Inside a pump robot's hood, a hot petrol engine stands beside the battery and radio controls. One upright wall must part them. 60 a year.

Lengths run rearward from the machine's datum, heights from the ground.

- Steel tub: floor at 493 mm; rear wall's inner face at 802 mm, up to 635 mm, with a rounded inner corner.
- Above the tub, the hood's back comes down at 803 mm. Behind the wall it is open up to 1,095 mm, where a cover, screwed on last, closes it at 805 mm.
- Hood roof: 1,211 mm high at length 6, falling to 1,149 mm at 799. A bulb seal on the wall's edge fills 10 mm under it.
- A cross bulkhead meets the wall from length 6 on, with M5 screws at length 42, heights 750, 945 and 1,140.
- Leads pass in grommets for 20 mm holes at (110, 975), (440, 745) and (440, 705).
- Plugs and dipstick are reached through a removable 260 × 220 mm cover centred at (320, 1,020), with M5 screws 11 mm inside its edges.
- No structural load; heat and vibration.

The wall carries only itself and must stop hot air, so 2 mm DC01 sheet is enough. It is one flat laser-cut blank, welded to the tub and powder coated.

It runs from 6 to 802 mm inside the tub. The lower rear corner is cut off by 4 mm to clear the tub's bend. At the tub's rim the rear edge steps forward to 795 mm. From there up it carries the same bulb seal as the top, which fills 10 mm to the rear cover and 8 mm to the hood's back. A bare edge at 799 mm would be enough to lower the hood past it with 4 mm to spare, but it would leave a slot 4 to 6 mm wide and 504 mm high, about 29 cm², that lets hot air round to the battery and controls. The hood's back comes down over the top 45 mm of this edge, where the free bulb stands out more than 10 mm, so the bulb's upper end is cut aslant, from just under 8 mm, to lead the sheet over it instead of catching. The top seal runs on 8 mm past the corner to the hood's back, and the rear one butts against it from below. The top follows the roof 10 mm below it, where the seal sits.

The access opening is 16 mm smaller than the cover on every side. Its corners are cut across, which leaves metal for the screws.

Two millimetres is too thin for a good M5 thread, so the cover's four screws and the bulkhead's three get clinch nuts in 6.4 mm holes. Three 20 mm holes take the grommets.

The part in OpenSCAD (millimetres):

```openscad
// Firewall, drawn lying flat: x is the length rearward from the machine's datum, y the height from the ground, z the sheet's thickness about its middle.

$fn = 96;

SKIN = 2;  // this wall and the hood
HEAVY = 3;  // the tub
CLINCH_5_SHANK = 6.4;
TUB_Z = 490;
TUB_H = 145;
FLOOR_Z = TUB_Z + HEAVY;
REAR_Y = 803;
CREASE_Z = 983;
RIDGE_Z = 1238;
TAIL_Z = 1149;
BROW_Y = -600;
SLOPE_ANGLE = 45;
FRAME_LIP = 24;
SCREW_INSET = 11;
BULKHEAD_TOE = 6;
BULKHEAD_SCREWS = [for (z = [750, 945, 1140]) [42, z]];
WALL_HOLES = [[110, 975], [440, 745], [440, 705]];  // length and height: the loom, the earth lead and the starter's lead
WALL_HOLE_D = 20;
WALL_COVER = [[190, 910], [450, 910], [450, 1130], [190, 1130]];  // for plugs, dipstick and air cleaner
EDGE_GAP = 10;  // the bulb seal fills it, under the roof and to the rear cover

RIDGE_Y = BROW_Y + (RIDGE_Z - CREASE_Z) / tan(SLOPE_ANGLE);
ROOF_ANGLE = atan((RIDGE_Z - TAIL_Z) / (REAR_Y - RIDGE_Y));  // falling to the rear
TUB_REAR = REAR_Y + SKIN - HEAVY;
eps = 0.01;

// A point of the wall's top edge, below the roof by the seal's gap
function wall_top(y) = [y, RIDGE_Z - (y - RIDGE_Y) * tan(ROOF_ANGLE) - EDGE_GAP / cos(ROOF_ANGLE)];

// A rectangle, taken anticlockwise from its low corner, with its edges moved in
function inset(corners, by) = [
    corners[0] + [by, by],
    corners[1] + [-by, by],
    corners[2] + [-by, -by],
    corners[3] + [by, -by]
];

function toward(p, q, distance) = p + (q - p) / norm(q - p) * distance;

module holes(points, d) {
    for (p = points)
        translate(p) circle(d = d);
}

// The opening behind a cover, with its corners left standing for the screws.
module window(corners, by, notch = 16) {
    points = inset(corners, by);
    polygon([
        for (k = [0:3], q = [points[(k + 3) % 4], points[(k + 1) % 4]])
            toward(points[k], q, notch)
    ]);
}

module outline() {
    rim = TUB_Z + TUB_H;
    front = wall_top(BULKHEAD_TOE);
    rear = wall_top(REAR_Y + SKIN - EDGE_GAP);  // the rear seal stands on the step at the tub's rim
    polygon([
        [BULKHEAD_TOE, FLOOR_Z],
        [TUB_REAR - 4, FLOOR_Z],
        [TUB_REAR, FLOOR_Z + 4],
        [TUB_REAR, rim],
        [rear[0], rim],
        rear,
        front
    ]);
}

module wall() {
    difference() {
        linear_extrude(SKIN, center = true) outline();
        linear_extrude(SKIN + 2 * eps, center = true) {
            window(WALL_COVER, FRAME_LIP - 8);
            holes(concat(inset(WALL_COVER, SCREW_INSET), BULKHEAD_SCREWS), CLINCH_5_SHANK);
            holes(WALL_HOLES, WALL_HOLE_D);
        }
    }
}

wall();
```
